At the end of its opening stroke a gripper's piston should meet something soft just before it lands on metal at about 105 mm/s. The soft piece sits round a 16 mm nose on the cylinder's cap, against a 22 mm shoulder 1.7 mm behind the nose's face; the piston comes down over it with a flat-bottomed recess 24 mm wide, which closes onto that face. It lives in greased compressed air at −34 to +82 °C, and 1,200 are used a year.

A flat ring does the job, so it is cut from nitrile sheet with a steel-rule die. The die is cheap, and nitrile resists the grease. The sheet must be a grade rated down to −34 °C, as many common ones stop at −20 to −30 °C; +82 °C is within nitrile's reach.

The hole matches the 16 mm nose, and the outside matches the 22 mm shoulder, so the whole ring is supported. At 2 mm thick it stands 0.3 mm above the nose. The piston squeezes it by 15% and then lands on metal, so the rubber does not set the stroke.

Squeezed rubber keeps its volume. With the hole held by the nose, the outside grows to about 22.9 mm, which still fits the 24 mm recess. The ring is bonded to the shoulder so that the returning piston cannot carry it away.

The part in OpenSCAD (millimetres):

```openscad
// Bumper.

$fn = 96;

bumper_id = 16;
bumper_od = 22;
bumper_t = 2;

eps = 0.01;

module bumper() {
    difference() {
        cylinder(d = bumper_od, h = bumper_t);
        translate([0, 0, -eps])
            cylinder(d = bumper_id, h = bumper_t + 2 * eps);
    }
}

bumper();
```
